This housing links a robot's lower arm to its forearm and holds two motors and a gear train. Datum: elbow axis at x = z = 0; x forward, y left, z up.

- Elbow reducer, seat y −58: 95 pilot, 3 deep; nine M10 on 60, first straight down, 45 kN each, under a 79.4/38 × 5 ring; 4 mm pin at z 36.
- Motors, 90 square, 80 pilot, four M6 on 100 at 45°: elbow, seat y −26; roll, seat x 94, axis (y 112.65, z 152.92), 22 mm pinion.
- Forearm axis: y 0, z 150. Gear cover at x 165.
- From x 127 backward: 26 × 8 bearings at (61.76, 155.40) and (88.05, 116.44); on the forearm axis a 40 mm seal seat to 117, then 32 mm to 114.
- Gears: 108, 78, 70 across.
- Stop foot 20 × 45, radius 87, 35° above +x, 12 kN.
- Cover, stop and brackets are drilled to suit.
- Peak 612 N m; grease inside; 800 yearly.

Two drives at right angles need one stiff, light body, so it is sand-cast in A356, solution treated and aged to T6, and then milled, with 3 mm of stock on the main faces.

The elbow motor and reducer share one wall, 32 mm from seat to seat. The bolts go in through the motor's opening and press on a floor at y −46, which leaves 12 mm of metal. Nine times 45 kN on the ring's net 2,960 mm² is 137 MPa. In T6 the casting yields at 165 MPa or more, so it holds; as cast it would give way under the ring, and the bolts would slacken. A 36 mm datum bore, made with the reducer's seat, lets the motor's seat be bored in line from the other side.

The gearbox runs from x 95 to 165. It opens forward, so both shaft bearings and the seal are bored in one set-up. A 16 mm shelf ties it to the side plate, and pockets lighten that plate.

The stop's foot sits 8 mm deep in a pocket, whose walls take the blow off its screws.

The part in CadQuery (millimetres):

```python
"""Elbow housing."""

import math
import cadquery as cq

ELBOW_OFFSET = 150
STOCK = 3  # on cast faces that are machined
DRAFT = 2
LEAD_IN = 0.5
DOWEL_TIGHT = 0.02
PITCH = {3: 0.5, 4: 0.7, 5: 0.8, 6: 1, 8: 1.25, 10: 1.5, 12: 1.75}
TAP_DRILL = {3: 2.5, 4: 3.3, 5: 4.2, 6: 5, 8: 6.8, 10: 8.5, 12: 10.2}
CLEAR = {3: 3.4, 4: 4.5, 5: 5.5, 6: 6.6, 8: 9, 10: 11, 12: 13.5, 16: 18}
DOWEL = (4, 12)
MARK = 2  # each joint has two witness marks, which stand in line at its zero


def polar(radius, angle, centre=(0, 0)):
    return (centre[0] + radius * math.cos(math.radians(angle)), centre[1] + radius * math.sin(math.radians(angle)))


def ring(circle, count, first=0, centre=(0, 0)):
    return [polar(circle / 2, first + k * 360 / count, centre) for k in range(count)]


def grid(across, up, centre=(0, 0)):
    return [(centre[0] + a * across / 2, centre[1] + b * up / 2) for a, b in ((1, 1), (-1, 1), (-1, -1), (1, -1))]


def oblong(u0, u1, v0, v1, radius=0):
    return [(u0, v0, radius), (u1, v0, radius), (u1, v1, radius), (u0, v1, radius)]


def square(side, radius=0, centre=(0, 0)):
    return [(u, v, radius) for u, v in grid(side, side, centre)]


def heading(a, b):
    return math.degrees(math.atan2(b[1] - a[1], b[0] - a[0]))


MEDIUM_MOTOR = {"side": 90, "pilot": 80, "circle": 100, "screw": 6}
BRACKET_SCREWS = [(-10, -42), (10, -42)]
STOP_PLAY = 0.4  # of the foot in its pocket, whose walls take the blow off the screws
J3_REDUCER = {"neck": 95, "body": 114, "bore": 24, "bolts": ring(60, 9, 270), "dowel": (0, 36)}
J3_MOTOR_SEAT = -26
DRIVE_WALL = 32
J3_RECESS = 20
PINION_TEETH = 18
J4_PINION_TEETH = 20
FIRST_TEETH = 68
SECOND_TEETH = 76
J4_TEETH = 106
LID_BEARING = (10, 26, 8)  # 1.96 kN static; at peak torque the second shaft puts 1.22 kN on its lid bearing
LID_LEVEL = 25
J4_FIRST_CENTRES = (J4_PINION_TEETH + FIRST_TEETH) / 2
SECOND_CENTRES = (PINION_TEETH + SECOND_TEETH) / 2
ELBOW_SIDE = -61
J4_AXIS = (0, ELBOW_OFFSET)
ELBOW_PLATE = [(-55, -60, 34), (52, -60, 30), (112, -4, 10), (112, 190, 4), (94, 190, 4), (30, 86, 10), (-55, 86, 6)]
ELBOW_SHELF, SHELF_END, SHELF_TOP, SHELF_BRACKET = oblong(-53, 104, 70, 86, 6), 62, 82, (40, 7)
ELBOW_POCKETS = [([(56, -40, 8), (103, 1, 8), (103, 62, 8), (56, 62, 8)], -34), ([(46, 93, 5), (89, 93, 6), (89, 163, 5)], -49)]  # in the plate's inner side, with their floors
GEARBOX_POCKET = oblong(-18, 56, 92, 221, 10)
J3_OUTLET, J3_OUTLET_FACE = (-37, 0), -53
GEARBOX_BACK = 95
GEARBOX_FRONT = 165
GEARBOX = [(-70, 114, 10), (-26, 70, 10), (112, 70, 12), (140, 98, 12), (140, 152, 12), (62, 230, 12), (-24, 230, 10), (-70, 180, 10)]
GEAR_ROOM = [(-58, 126, 40), (-24, 92, 40), (58, 92, 6), (72, 78, 30), (104, 78, 30), (126, 100, 30), (126, 163, 12), (102, 172, 5), (78, 197, 30), (24, 208, 40), (-24, 208, 40), (-58, 174, 40)]
J4_COVER_SCREWS = [(-62, 118), (-22, 78), (45, 78), (133, 106), (101, 182), (56, 221), (-20, 221), (-62, 176)]
J4_COVER_DOWELS = [(-42, 200), (133, 140)]
J4_GREASE_PORTS = [(88, 87), (68, 187), (-50, 184)]
J4_WALL = 152
J4_RETAINER = {"shaft": (PINION_TEETH + J4_TEETH) / 2, "turn": 5}  # shaft, turn: how far off the second shaft stands, and in which direction
J4_SECOND_AT = polar(J4_RETAINER["shaft"], J4_RETAINER["turn"], J4_AXIS)
J4_FIRST_AT = polar(SECOND_CENTRES, -56, J4_SECOND_AT)
J4_MOTOR_AT = polar(J4_FIRST_CENTRES, 56, J4_FIRST_AT)  # the pinion passes the second wheel, so the motor comes off a closed gearbox
TAIL_SEAL = (28, 40, 7)
TAIL_WALL = 114
TAIL_SEAT = 117
J3_STOP_RADIUS, J3_STOP_ANGLE, J3_STOP_PITCH, J3_STOP_SEAT = 87, 35, 30, ELBOW_SIDE + 8
J3_STOP = {"thick": 20, "wide": 45, "screw": 6}  # a post on a wider foot
J3_STOP_AT = polar(J3_STOP_RADIUS, J3_STOP_ANGLE)
ELBOW_BRACKET_SCREWS = [(103, 34), (103, 58)]
CHIN_FOOT = (80, -41)
CHIN_SLOPE = 43
CHIN_SCREWS, CHIN_LUG = [(14, 21), (42, 21)], (92, 47)  # up the sloping cover and in from it
*ELBOW_COVER_SCREWS, ELBOW_LUG_AT = [polar(inward, CHIN_SLOPE + 90, polar(up, CHIN_SLOPE, CHIN_FOOT)) for up, inward in (*CHIN_SCREWS, CHIN_LUG)]
ELBOW_LUG_FACE = 84


def point(axis, u, v, level):
    return {"X": (level, u, v), "Y": (u, level, v), "Z": (u, v, level)}[axis[-1]]


def way(side):
    return 1 if side[0] == "+" else -1


def plane(axis, level):
    return cq.Workplane({"X": "YZ", "Y": "XZ", "Z": "XY"}[axis[-1]], origin=point(axis, 0, 0, level))


def seat(side, at, level, turn=0):
    """A place whose z looks toward that side; its x is turned from the sketch's first axis."""
    return cq.Location(cq.Plane(point(side, *at, level), point(side, *polar(1, turn), 0), point(side, 0, 0, way(side))))


def corner_arcs(corners):
    """For each corner: where its arc starts, its middle, its end and its centre, and the angle that it turns through."""
    arcs = []
    for before, here, after in zip([corners[-1], *corners], corners, [*corners[1:], corners[0]]):
        radius, come, go = (*here, 0)[2], heading(before, here), heading(here, after)
        turn = (go - come + 180) % 360 - 180
        back, inward = radius * math.tan(math.radians(abs(turn) / 2)), math.copysign(90, turn)
        start = polar(-back, come, here)
        centre = polar(radius, come + inward, start)
        arcs.append((start, polar(radius, come - inward + turn / 2, centre), polar(back, go, here), centre, turn))
    return arcs


def inset(corners, amount):
    """An anticlockwise outline moved inward."""
    moved = []
    for before, here, arc in zip([corners[-1], *corners], corners, corner_arcs(corners)):
        radius, turn = (*here, 0)[2], arc[4]
        corner = polar(amount / math.cos(math.radians(turn / 2)), heading(before, here) + 90 + turn / 2, here)
        moved.append((*corner, radius and max(radius - amount * math.copysign(1, turn), 0.5)))
    return moved


def outline(corners, on):
    arcs = corner_arcs(corners)
    sketch = on.moveTo(*arcs[0][0])
    for (start, middle, end, *_), following in zip(arcs, [*arcs[1:], arcs[0]]):
        if math.dist(start, end) > 1e-6:
            sketch = sketch.threePointArc(middle, end)
        if math.dist(end, following[0]) > 1e-6:
            sketch = sketch.lineTo(*following[0])
    return sketch.close()


def pad(axis, corners, start, end, draft=0, edge=0):
    """An outline extruded from start to end, narrowing by its draft, with the far edge rounded."""
    base = outline(corners, plane(axis, start))
    if draft:
        narrow = inset(corners, abs(end - start) * math.tan(math.radians(draft)))
        part = cq.Workplane(obj=cq.Solid.makeLoft([base.val(), outline(narrow, plane(axis, end)).val()], True))
    else:
        part = base.extrude(start - end if axis[-1] == "Y" else end - start)  # XZ looks toward -Y
    if edge:
        part = part.faces((">" if end > start else "<") + axis[-1]).edges().fillet(edge)
    return part


def turned(profile, place):
    """A profile of (radius, z) revolved about the z of its place."""
    part = outline(profile, cq.Workplane("XZ")).revolve(360, (0, 0), (0, 1))
    return cq.Workplane(obj=part.val().moved(place))


def boss(axis, at, d, start, end, draft=0, edge=0):
    length = abs(end - start)
    tip = d / 2 - length * math.tan(math.radians(draft))
    return turned([(0, 0), (d / 2, 0), (tip, length, edge), (0, length)], seat("+-"[end < start] + axis[-1], at, start, 17))


class Cut:
    def __init__(self, kind, name, side, top, floor, d, at):
        self.kind, self.name, self.side = kind, name, side
        self.top, self.floor, self.d, self.at = top, floor, d, at


def faced(name, side, level, corners, stock=STOCK):
    return Cut("face", name, side, level + way(side) * stock, level, 0, corners)


def pocket(name, side, top, floor, corners):
    return Cut("pocket", name, side, top, floor, 0, corners)


def recess(name, side, top, floor, d, at):
    return Cut("recess", name, side, top, floor, d, at)


def bored(name, side, top, floor, d, at):
    """An H7 seat with a lead-in."""
    return Cut("bore", name, side, top, floor, d, at)


def drilled(name, side, top, floor, d, at):
    return Cut("drill", name, side, top, floor, d, at)


def sunk(name, side, top, floor, d, at):
    return Cut("sink", name, side, top, floor, d, at)


def tapped(name, side, top, depth, d, at):
    return Cut("tap", name, side, top, top - way(side) * depth, d, at)


def dowelled(name, side, top, at, dowel=DOWEL):
    return Cut("ream", name, side, top, top - way(side) * (dowel[1] / 2 + 0.5), dowel[0], at)


def pinned(name, side, top, at, dowel=DOWEL):
    """The holes that the dowels are pressed into."""
    return dowelled(name, side, top, at, (dowel[0] - DOWEL_TIGHT, dowel[1]))


def marked(joint, side, level, at):
    return drilled(f"{joint} witness mark", side, level + way(side) / 2, level - way(side) / 2, MARK, [at])


def pilot_hole(cut):
    """Diameter and full depth of the drill that goes before a tap or a reamer."""
    depth = abs(cut.top - cut.floor)
    if cut.kind == "tap":
        return TAP_DRILL[cut.d], depth + 3 * PITCH[cut.d]
    return (round(cut.d) - 0.2, depth + 1) if cut.kind == "ream" else (cut.d, depth)


def cut_profile(cut):
    r, depth = cut.d / 2, abs(cut.top - cut.floor)
    if cut.kind == "bore":
        return [(0, -depth), (r, -depth), (r, -LEAD_IN), (r + LEAD_IN, 0), (0, 0)]
    if cut.kind in ("recess", "sink"):
        return [(0, -depth), (r, -depth), (r, 0), (0, 0)]
    drill, full = pilot_hole(cut)
    step = [(drill / 2, -depth), (r, -depth)] if drill < cut.d else []
    return [(0, -full - 0.3 * drill), (drill / 2, -full), *step, (r, 0), (0, 0)]


def cut_solids(cut):
    if cut.kind in ("face", "pocket"):
        return [pad(cut.side, cut.at, cut.floor, cut.top + way(cut.side) * (cut.kind == "face")).val()]
    return [turned(cut_profile(cut), seat(cut.side, at, cut.top, 17)).val() for at in cut.at]


def machine(part, cuts):
    """Takes these features from the part."""
    return part.cut(cq.Workplane().newObject([solid for cut in cuts for solid in cut_solids(cut)]))


def drive_wall_cuts(name, at, motor_seat, depth, face, motor, reducer):
    """The wall between a motor and the carrier of its reducer. Its datum bore is made with the carrier's seat, and picked up for the motor's."""
    carrier_seat, heads = motor_seat - DRIVE_WALL, motor_seat - depth
    shifted = [(at[0] + u, at[1] + v) for u, v in (*reducer["bolts"], reducer["dowel"])]
    return [
        bored(f"{name} motor pilot", "+Y", motor_seat, heads, motor["pilot"], [at]),
        tapped(f"{name} motor screws", "+Y", motor_seat, 2 * motor["screw"] + 1, motor["screw"], ring(motor["circle"], 4, 45, at)),
        bored(f"{name} carrier seat", "-Y", face, carrier_seat, reducer["neck"], [at]),
        bored(f"{name} datum bore", "-Y", carrier_seat, heads + STOCK + 1, reducer["bore"] + 12, [at]),
        drilled(f"{name} carrier bolt holes", "-Y", carrier_seat, heads + 1, CLEAR[10], shifted[:-1]),
        pinned(f"{name} carrier dowel", "-Y", carrier_seat, shifted[-1:]),
    ]


def ball_seats(name, side, top, bearing, at):
    """Blind seats whose floor touches the outer ring only."""
    floor = top - way(side) * bearing[2]
    return [bored(f"{name} seats", side, top, floor, bearing[1], at), recess(f"{name} reliefs", side, floor, floor - way(side) * 0.6, bearing[1] - 3, at)]


def elbow_housing_casting():
    parting, floor = J3_MOTOR_SEAT + STOCK, J4_WALL - LID_LEVEL + 2
    elbow = (
        pad("Y", ELBOW_PLATE, parting, ELBOW_SIDE - STOCK, DRAFT)
        .union(pad("Y", ELBOW_SHELF, parting, SHELF_END, DRAFT, 2.5))
        .union(pad("X", GEARBOX, GEARBOX_FRONT + STOCK, GEARBOX_BACK, 1, 5))
        .union(pad("X", square(MEDIUM_MOTOR["side"] + 2, 10, J4_MOTOR_AT), GEARBOX_BACK - STOCK - 1, 117, DRAFT, 4))
        .union(pad("Y", oblong(ELBOW_LUG_AT[0] - 11, ELBOW_LUG_AT[0] + 11, ELBOW_LUG_AT[1] - 10, 82, 8), ELBOW_LUG_FACE - 14, ELBOW_LUG_FACE - 2))
        .union(boss("Y", ELBOW_LUG_AT, 16, ELBOW_LUG_FACE - 2, ELBOW_LUG_FACE + 2, DRAFT))
        .cut(pad("X", GEAR_ROOM, GEARBOX_FRONT + STOCK + 1, floor, 0, 3))
        .cut(pad("X", GEARBOX_POCKET, GEARBOX_BACK - 1, TAIL_WALL, 3, 5))
    )
    for corners, depth in ELBOW_POCKETS:
        elbow = elbow.cut(pad("Y", corners, parting, depth, DRAFT, 3))
    return (
        elbow
        .cut(boss("Y", (0, 0), MEDIUM_MOTOR["pilot"] - 2 * STOCK, parting + 1, parting - J3_RECESS, DRAFT, 3))
        .cut(boss("Y", (0, 0), J3_REDUCER["bore"] + 8, parting, ELBOW_SIDE - 5, DRAFT))
    )


J4_MOTOR_SEAT = GEARBOX_BACK - 1
J3_STOP_SCREWS = ring(J3_STOP_PITCH, 2, J3_STOP_ANGLE + 90, J3_STOP_AT)
J3_STOP_POCKET = [(*polar(along, J3_STOP_ANGLE + 90, polar(out, J3_STOP_ANGLE, J3_STOP_AT)), 4.5) for out, along in grid(J3_STOP["thick"] + 9, J3_STOP["wide"] + STOP_PLAY)]
ELBOW_CUTS = [
    pocket("side face", "-Y", ELBOW_SIDE - 14, ELBOW_SIDE, [(-68, -72, 11), (124, -72, 11), (124, 100, 11), (-68, 100, 11)]),
    pocket("stop pocket", "-Y", ELBOW_SIDE, J3_STOP_SEAT, J3_STOP_POCKET),
    tapped("stop screws", "-Y", J3_STOP_SEAT, 12.5, J3_STOP["screw"], J3_STOP_SCREWS),
    tapped("bracket and cover screws", "-Y", ELBOW_SIDE, 14, 6, ELBOW_BRACKET_SCREWS + ELBOW_COVER_SCREWS),
    marked("J3", "-Y", ELBOW_SIDE, (0, J3_REDUCER["body"] / 2 + 3)),
    pocket("J3 motor seat", "+Y", J3_MOTOR_SEAT + 4, J3_MOTOR_SEAT, square(MEDIUM_MOTOR["side"] + 4, 11)),
    *drive_wall_cuts("J3", (0, 0), J3_MOTOR_SEAT, J3_RECESS, ELBOW_SIDE, MEDIUM_MOTOR, J3_REDUCER),
    sunk("cover lug face", "+Y", ELBOW_LUG_FACE + 3, ELBOW_LUG_FACE, 20, [ELBOW_LUG_AT]),
    tapped("cover lug", "+Y", ELBOW_LUG_FACE, 17, 6, [ELBOW_LUG_AT]),
    faced("gearbox face", "+X", GEARBOX_FRONT, oblong(-72, 142, 68, 232)),
    recess("second wheel room", "+X", GEARBOX_FRONT, J4_WALL - LID_LEVEL, 83, [J4_SECOND_AT]),
    recess("bearing and seal faces", "+X", J4_WALL - LID_LEVEL + 3, J4_WALL - LID_LEVEL, 48, [J4_FIRST_AT, J4_AXIS]),
    *ball_seats("pinion shaft bearing", "+X", J4_WALL - LID_LEVEL, LID_BEARING, [J4_FIRST_AT, J4_SECOND_AT]),
    bored("tail seal seat", "+X", J4_WALL - LID_LEVEL, TAIL_SEAT, TAIL_SEAL[1], [J4_AXIS]),
    recess("liner seat", "+X", TAIL_SEAT, TAIL_WALL - 3, TAIL_SEAL[0] + 4, [J4_AXIS]),
    tapped("J4 cover screws", "+X", GEARBOX_FRONT, 13, 5, J4_COVER_SCREWS),
    pinned("J4 cover dowels", "+X", GEARBOX_FRONT, J4_COVER_DOWELS),
    sunk("grease way", "+X", GEARBOX_FRONT, GEARBOX_FRONT - 5, 8, J4_GREASE_PORTS[2:]),
    pocket("J4 motor seat", "-X", J4_MOTOR_SEAT - 4, J4_MOTOR_SEAT, square(MEDIUM_MOTOR["side"] + 6, 11, J4_MOTOR_AT)),
    bored("J4 motor pilot", "-X", J4_MOTOR_SEAT, J4_MOTOR_SEAT + 5, MEDIUM_MOTOR["pilot"], [J4_MOTOR_AT]),
    tapped("J4 motor screws", "-X", J4_MOTOR_SEAT, 13, 6, ring(MEDIUM_MOTOR["circle"], 4, 45, J4_MOTOR_AT)),
    sunk("J4 pinion way", "-X", J4_MOTOR_SEAT + 5, J4_WALL - LID_LEVEL + 4, 24, [J4_MOTOR_AT]),
    sunk("J3 outlet face", "-X", J3_OUTLET_FACE - 3, J3_OUTLET_FACE, 13, [J3_OUTLET]),
    tapped("J3 grease outlet", "-X", J3_OUTLET_FACE, 15.5, 6, [J3_OUTLET]),
    pocket("cable bracket seat", "+Z", SHELF_TOP + 4, SHELF_TOP, oblong(16, 64, -4, SHELF_END + 12, 11)),
    tapped("cable bracket screws", "+Z", SHELF_TOP, 13, 6, [(SHELF_BRACKET[0] + x, SHELF_BRACKET[1] - y) for x, y in BRACKET_SCREWS]),
]

result = machine(elbow_housing_casting(), ELBOW_CUTS)
```
